- Closes the rear of a benchtop laboratory machine, guards its electronics and holds the mains inlet.
- Datum: x from the machine's centre plane, z from the bench, in mm.
- Frame: flat rear face, x ±698, z 51 to 950. It has M4 threads at x = ±688, z = 217 and 666, and at x = ±300, z = 71 and 930. Side covers begin at x = ±698; the roof's underside is at z = 950.
- Mains inlet: centre x = -560, z = 400. It snaps into an opening 28 wide and 48 high; its barbs catch 2 mm behind the bezel.
- Power supply: 30 mm ahead of the frame's rear face, x -437 to -223, z 343 to 457. It sheds 350/0.8 - 350 = 88 W.
- An earth lead arrives at x = -540, z = 300.
- 15 to 30 °C, 70% ethanol, UV-C above z = 675.
- 150 a year.

This panel has to cover, ventilate and be earthed; it carries almost no load. A flat sheet of aluminium 5052-H32, laser cut and powder coated, does that. It is 2 mm thick because the inlet's barbs catch at that depth.

- **Outline:** 1395 x 898 mm leaves 0.5 mm to each side cover and to the roof.
- **Fixing:** eight 5 mm holes take M4 screws. The 0.5 mm of play all round absorbs small errors in the welded frame's threads.
- **Air:** 36 upright slots of 4 x 60 mm stand in two rows, centred at z = 340 and 460. These are the supply's lower and upper edges, so cool air enters below and warm air leaves above. The open area is 36 x 237 = 8500 mm². A finger does not pass a 4 mm slot.
- **Earth:** a 4 mm hole takes a pressed-in stud. It is drilled after coating, because the stud needs an accurate bore and bare metal.

The part in CadQuery (millimetres):

```python
"""Back panel, lying flat: x as in the brief, y up the panel from its middle, which is 500.5 above the bench; its outer face is at z = 0."""

from itertools import product as grid
import cadquery as cq


def pair(half, middle=0):
    return [middle - half, middle + half]


WIDTH, BOTTOM, TOP = 1420, 46, 960
PANE_T = 5
SURROUND_T, SEAM = 12, 1
HALF = WIDTH / 2
TUBE = 40
SHEET_T, ROOF_T = 2, 4
ROOF_Z = TOP - PANE_T - SEAM
FRAME_X, FRAME_Z = HALF - SURROUND_T, (BOTTOM + PANE_T, ROOF_Z - ROOF_T)
MID_Z = sum(FRAME_Z) / 2
FRAME_H = FRAME_Z[1] - FRAME_Z[0]
UPRIGHT_X = FRAME_X - TUBE / 2

# places on the panel: x from the machine's centre plane, z from the bench
PANE_SCREW_Z = (217, 666)
BACK_SCREWS = [*grid(pair(UPRIGHT_X + 10), PANE_SCREW_Z), *grid(pair(300), pair((FRAME_H - TUBE) / 2, MID_Z))]
SUPPLY_AT = (-330, 400)
INLET_AT = (-560, 400)
EARTH_STUD = (-540, 300)
INLET_CUT = (28, 48)


panel = (
    cq.Workplane("XY")
    .rect(2 * FRAME_X - 1, FRAME_H - 1)
    .extrude(SHEET_T)
    .edges("|Z")
    .fillet(2)
    .faces(">Z")
    .workplane(origin=(0, -MID_Z, 0))
    .pushPoints([INLET_AT])
    .rect(*INLET_CUT)
    .cutThruAll()
    .pushPoints(BACK_SCREWS)
    .hole(5)
    .pushPoints([EARTH_STUD])
    .hole(4)
    .center(*SUPPLY_AT)
    .rarray(12, 120, 18, 2)
    .slot2D(60, 4, 90)
    .cutThruAll()
)

result = panel
```
